Please design the seat for the main motor of a 12 kg electric helicopter; we build 20 a year.

The motor weighs 0.45 kg and stands upright, shaft down. Datum is the shaft axis and the motor's base face, which is 40 mm across. Its two M4 threads lie 15 mm to the left and right of the axis. Side plates stand 30 mm to each side. Their M3 screws pass through slots 15 mm before and behind the axis, 4 mm below the base face, so the whole seat can slide to set the gear mesh.

The pinion on the shaft is 14.7 mm across, and its hub starts 11 mm below the base face. The motor has to lift out with the pinion on. Peak torque is 2.0 N m, and a hard landing adds up to 32 g. The motor runs hot.

A plain plate across the frame does the job. Milled 6061 takes threads in its ends and carries heat from the motor to the side plates.

It is 8 mm thick, which centres the M3 end threads on the screw line 4 mm below the motor and stays 3 mm clear of the pinion's hub. The plan is 42 x 60 mm: the length fills the gap between the plates, and the width leaves 6 mm outside each end screw. These threads are 8.5 mm deep.

The middle hole is 17 mm, so the 14.7 mm pinion passes when the motor is lifted out. That leaves 4.2 mm of metal to the two 4.5 mm holes for the M4 screws. At 2.0 N m those screws see 2.0 / 0.030 = 67 N each from the torque. The pinion's teeth, 6 mm from the axis, also push the motor sideways with 2.0 / 0.006 / cos 20° = 355 N. Even if the seat took all of that, it would add 177 N per screw and make 244 N. Tightened to 2 N m, each M4 clamps with about 2.5 kN and holds some 370 N by friction at 0.15, so the clamping carries it.

The part in build123d (millimetres):

```python
"""Motor mount. z = 0 is its underside; the motor's base face lies on its top, at z = 8."""

from build123d import *

HALF_GAP = 30
CLEAR = {2: 2.4, 2.5: 2.9, 3: 3.4, 4: 4.5}  # clearance holes by thread
MOUNT_T = 8
MOUNT_SCREWS = 30
MOTOR_HOLES = 30
Y = Vector(0, 1, 0)
ON_BASE = (Align.CENTER, Align.CENTER, Align.MIN)


def circles(points, d, mode=Mode.SUBTRACT):
    with Locations(*points):
        Circle(d / 2, mode=mode)


def holes(points, way, d, depth, mode=Mode.SUBTRACT):
    with Locations(*[Plane(p, z_dir=way).location for p in points]):
        Cylinder(d / 2, depth, align=ON_BASE, mode=mode)


def end_holes(xs, z):
    """Tapped M3 holes in the two faces that meet the side plates."""
    for side in (-1, 1):
        holes([(x, side * HALF_GAP, z) for x in xs], -side * Y, 3, 8.5)


with BuildPart() as mount:
    with BuildSketch():
        RectangleRounded(42, 2 * HALF_GAP, 2)
        circles([(0, 0)], 17)
        circles([(0, s * MOTOR_HOLES / 2) for s in (-1, 1)], CLEAR[4])
    extrude(amount=MOUNT_T)
    end_holes((-MOUNT_SCREWS / 2, MOUNT_SCREWS / 2), MOUNT_T / 2)

result = mount.part
```
